This part surrounds the output of an arm's reducer, seals it and carries the arm's two end stops. Datum: the pivot axis and the part's front face, toward the arm. Angles count from the arm's tube at its zero position, where it points 4.9° above level.

- Seat in the housing: recess of 124.1 mm, 16 mm behind the front face. An O-ring, 85 x 2.5, is squeezed there against the reducer.
- Output shaft 63 mm; bought seal 63 x 80 x 8.
- The arm's hub, radius 36 mm, turns 2 mm in front of the face. So do its two horns, which strike the dampers and reach more than 70 mm out.
- Two bought dampers, 30 mm high, foot 26 mm, M6 stud 8 long. Their tips must lie 58 mm out along rays at 102.5° upward and 160.5° downward, 16 mm off each ray toward the arm, and 22 mm in front of the face.
- A 6 mm gauge pin must reach the hub radially at 157.5° upward, 9 mm in front.
- Each damper pushes with up to 6 kN.
- 600 a year.

A ring alone would do for the seal; the stops make this a ring with a block. The ring is 124 mm across and 16 thick, bored 68, with an 80 mm pocket for the seal at the back.

The block stands 36 mm forward, between radii of 38 and 73 mm. That clears the hub by 2 mm and backs the whole 26 mm foot of each damper. Its two ends are milled square to the dampers, 14 mm beyond the rays, and tapped M6.

One damper can turn the ring with 6 kN x 58 mm = 348 N m. An 8 mm dowel at 54 mm takes this as 6.4 kN, which presses on its hole with 50 MPa. Six M4 screws only clamp; one of them is reached through the block.

It is turned from 7075-T6 tube with a collar, and the collar is milled down to the block.

The part in CadQuery (millimetres):

```python
"""Stop flange."""

from math import asin, cos, degrees, radians, sin, tan
import cadquery as cq

ARM_LENGTH = 350  # drive axis to the elbow balls
ARM_UP, ARM_DOWN = 36, 94  # range of an arm from level
BALL_DROP = 30  # elbow balls below the axis of the arm's tube
TUBE_OFFSET = degrees(asin(BALL_DROP / ARM_LENGTH))
LEAD_IN = 0.5
PIN_PRESS = 0.02  # the hole of a pressed pin is reamed so much under size
CLEARANCE = {3: 3.4, 4: 4.5, 5: 5.5, 6: 6.6}
PITCH = {3: 0.5, 4: 0.7, 5: 0.8, 6: 1, 8: 1.25, 10: 1.5}
FLANGE_SEAT_X = 50  # recess of the stop flange
SEAL_OD, SEAL_WIDE = 80, 8
FLANGE_D, FLANGE_THICK, FLANGE_PCD, FLANGE_BORE = 124, 16, 112, 68
FLANGE_SCREW_ANGLES = range(30, 360, 60)
FLANGE_DOWEL = 8
FLANGE_DOWEL_AT = (-54, 0)
OVERRUN = 0.5  # deg
BUFFER_HIGH = 30
BUFFER_STUD = 6
BUFFER_THREAD = 10
BUFFER_LEVER = 58
BUFFER_Z = -22
HORN_ANGLE = 66
HORN_BACK = 16
BLOCK_R, BLOCK_BORE_R, BLOCK_HIGH, BLOCK_EDGE = 73, 38, 36, 12  # the sector of the flange behind the hub whose two ends carry the dampers
GAUGE_D = 6
GAUGE_ANGLE = 202.5
GAUGE_Z = -7
HUB_R = 36
HUB_WIDE = 64
TUBE_LEVEL = 180 - TUBE_OFFSET  # the way that the tube points on the flange while the arm is level
STOPS = [(TUBE_LEVEL - ARM_UP - OVERRUN - HORN_ANGLE, -1), (TUBE_LEVEL + ARM_DOWN + OVERRUN + HORN_ANGLE, 1)]  # the horn's ray at each stop, and the side on which the block lies


def polar(radius, angles):
    return [(radius * cos(radians(a)), radius * sin(radians(a))) for a in angles]


def turned(points):
    """A solid of revolution about Z from (radius, height) corners."""
    return cq.Workplane("XZ").polyline(points).close().revolve(360, (0, 0, 0), (0, 1, 0))


def tapped(d, depth, pitch=None):
    """A blind thread from z = 0 downward, with its core hole three pitches deeper."""
    pitch = pitch or PITCH[d]
    core, end = (d - pitch) / 2, depth + 3 * pitch
    return turned([(0, 0), (d / 2, 0), (d / 2, -depth), (core, -depth), (core, -end), (0, -end - core * tan(radians(20)))])


def spun(angle):
    """A turn about Z."""
    return cq.Location((0, 0, 0), (0, 0, 1), angle)


def radial(angle, radius, z):
    """A place on a round face, with its z pointing outward."""
    return spun(angle) * cq.Location((radius, 0, z), (0, 1, 0), 90)


BUFFER_SEATS = [
    spun(angle) * cq.Location((BUFFER_LEVER, side * (BUFFER_HIGH - HORN_BACK), BUFFER_Z), (1, 0, 0), 90 * side)
    for angle, side in STOPS
]
FLANGE_GAUGE = radial(TUBE_LEVEL + GAUGE_ANGLE, BLOCK_R, GAUGE_Z + HUB_WIDE / 2 + FLANGE_THICK - FLANGE_SEAT_X)

r, t = FLANGE_D / 2, FLANGE_THICK

# z = 0 faces the arm
block = (
    cq.Workplane("XZ")
    .moveTo(BLOCK_BORE_R, 0)
    .lineTo(r, 0)
    .lineTo(r, -1)
    .lineTo(BLOCK_R, -1)
    .lineTo(BLOCK_R, -BLOCK_HIGH + BLOCK_EDGE)
    .tangentArcPoint((BLOCK_R - BLOCK_EDGE, -BLOCK_HIGH), relative=False)
    .lineTo(BLOCK_BORE_R, -BLOCK_HIGH)
    .close()
    .revolve(360, (0, 0, 0), (0, 1, 0))
)
for seat in BUFFER_SEATS:
    block = block.cut(cq.Workplane(cq.Plane(seat)).rect(400, 400).extrude(200))

flange = turned([
    (FLANGE_BORE / 2 + LEAD_IN, 0), (r, 0), (r, t - LEAD_IN), (r - LEAD_IN, t), (SEAL_OD / 2 + LEAD_IN, t), (SEAL_OD / 2, t - 1.5),
    (SEAL_OD / 2, t - SEAL_WIDE - 2), (FLANGE_BORE / 2, t - SEAL_WIDE - 2), (FLANGE_BORE / 2, LEAD_IN),
]).union(block)

screws = polar(FLANGE_PCD / 2, FLANGE_SCREW_ANGLES)
flange = (
    flange
    .cut(cq.Workplane("XY").pushPoints(screws).circle(CLEARANCE[4] / 2).extrude(t))
    .cut(cq.Workplane("XY", origin=(0, 0, 5)).pushPoints(screws).circle(8 / 2).extrude(-(5 + BLOCK_HIGH)))
    .cut(cq.Workplane("XY").moveTo(*FLANGE_DOWEL_AT).circle((FLANGE_DOWEL - PIN_PRESS) / 2).extrude(t))
)

for seat in BUFFER_SEATS:
    flange = flange.cut(cq.Workplane(obj=tapped(BUFFER_STUD, BUFFER_THREAD).val().moved(seat)))

flange = flange.cut(cq.Workplane(cq.Plane(FLANGE_GAUGE)).circle(GAUGE_D / 2).extrude(-(BLOCK_R - HUB_R)))

result = flange
```
